The door closes the battery bay in the nose of a mobile robot and must continue the nose's surface. Heights are from the floor.

- Opening in the shell: 335 mm wide at 123 mm height, 287 mm wide at its top edge, at 306.5 mm height, with 21.5 mm upper corners. It is open below.
- The nose is upright, 400 mm wide. Its vertical corners have a 16 mm radius at 123 mm height, growing evenly to 57 mm at 172 mm, and from there more slowly to 98 mm at 305 mm.
- Two torque hinges, 40 mm wide, at ±50 mm from the centreline. Their axis is 115 mm high and 9 mm behind the nose's face. Their leaves are bonded to the inside, from 112 to 149 mm height, and open 120 degrees.
- The lock's keeper, on a 50 × 40 mm foot, is bonded inside near the top. A sprung pin there pushes with 12 N.
- The door must not touch the floor when open.
- Disinfectant wipes and stray UV-C.
- 100 a year, with a cheap tool.

The door is a thin, open skin with a changing corner radius, so it is vacuum formed from ABS over a tool with the nose's shape, then trimmed on a router. Paint guards it against UV-C. The wall is 3 mm, enough for a 12 N push.

It keeps a 1.5 mm gap to the shell. That makes it 332 mm wide at 123 mm height, tapering toward 284 mm at the top, with 20 mm corners. At the top the nose already curves within this width, so the door's upper corners wrap back by about 8 mm, which also stiffens them.

The hinge leaves start at 112 mm, lower than the shell's edge beside the door. A lip 200 mm wide therefore runs down to 109 mm, to carry and hide them.

The top edge stands 190 mm above the hinge axis. Opened 120 degrees, its outer face comes down to about 12 mm above the floor. Hinges and keeper are bonded, so no screw shows outside.

The model, in build123d:

```python
"""Battery door."""

import functools
from build123d import *

FRONT = (0, -1, 0)
HALF = 200
NOSE = -300
TAIL = 285
TAIL_R, SHOULDER_R = 64, 50
NOSE_RADII = [(56, 16), (123, 16), (172, 57), (560, 177)]
DECK_LINE = [(-320, 492), (-30, 501), (305, 547)]
NOTCH_Z = 123
DOOR_T = 3
DOOR_TOP = 305
DOOR_R = 20
DOOR_HALF_TOP, DOOR_HALF_FOOT, LIP_HALF, LIP_Z = 142, 166, 100, 109


def plan(z, half, front, rear, front_r, rear_r):
    """A level outline with one corner radius at the front and another at the rear."""
    with BuildSketch(mode=Mode.PRIVATE) as outline:
        with Locations((0, (front + rear) / 2)):
            Rectangle(2 * half, rear - front)
        fillet(outline.vertices().group_by(Axis.Y)[0], front_r)
        fillet(outline.vertices().group_by(Axis.Y)[-1], rear_r)
    return Pos(0, 0, z) * outline.face()


DECK_ARC = Edge.make_three_point_arc(*[(0, y, z) for y, z in DECK_LINE])


@functools.cache
def hull(inset):
    """The closed body of the base, or the same so much further in."""
    with BuildPart(mode=Mode.PRIVATE) as body:
        loft([plan(z + inset * (k == 0), HALF - inset, NOSE + inset, TAIL - inset, r - inset, TAIL_R - inset) for k, (z, r) in enumerate(NOSE_RADII)], ruled=True)
        with BuildSketch(Plane.YZ):
            with Locations((DECK_ARC.arc_center.Y, DECK_ARC.arc_center.Z)):
                Circle(DECK_ARC.radius + inset)
        extrude(amount=HALF + 10, both=True, mode=Mode.SUBTRACT)
        fillet(body.faces().sort_by(Axis.Z)[-1].edges(), SHOULDER_R - inset)
    return body.part


def door_outline(gap):
    """Seen from the front: the door with a gap round it, run on below the shell's edge."""
    lean, drop = (DOOR_HALF_FOOT - DOOR_HALF_TOP) / (DOOR_TOP - NOTCH_Z), 30
    foot, top = DOOR_HALF_FOOT + gap + lean * drop, DOOR_HALF_TOP + gap
    with BuildSketch(mode=Mode.PRIVATE) as outline:
        Polygon((-foot, NOTCH_Z - drop), (foot, NOTCH_Z - drop), (top, DOOR_TOP + gap), (-top, DOOR_TOP + gap), align=None)
        fillet(outline.vertices().group_by(Axis.Y)[-1], DOOR_R + gap)
    return outline.sketch


def door_trim():
    """The door's own outline, with the lip that carries the hinge leaves."""
    with BuildSketch(mode=Mode.PRIVATE) as outline:
        add(door_outline(0))
        Polygon((-HALF, 0), (HALF, 0), (HALF, NOTCH_Z), (LIP_HALF + 4, NOTCH_Z), (LIP_HALF, LIP_Z), (-LIP_HALF, LIP_Z), (-LIP_HALF - 4, NOTCH_Z), (-HALF, NOTCH_Z), align=None, mode=Mode.SUBTRACT)
        fillet([v for v in outline.vertices() if abs(v.X) < LIP_HALF + 5 and v.Y < NOTCH_Z + 1], 3.5)
    return outline.sketch


@functools.cache
def make_battery_door():
    with BuildPart() as door:
        add(hull(0))
        add(hull(DOOR_T), mode=Mode.SUBTRACT)
        extrude(Plane.XZ.offset(-NOSE - 40) * door_trim(), amount=50, dir=FRONT, mode=Mode.INTERSECT)
    return door.part


result = make_battery_door()
```
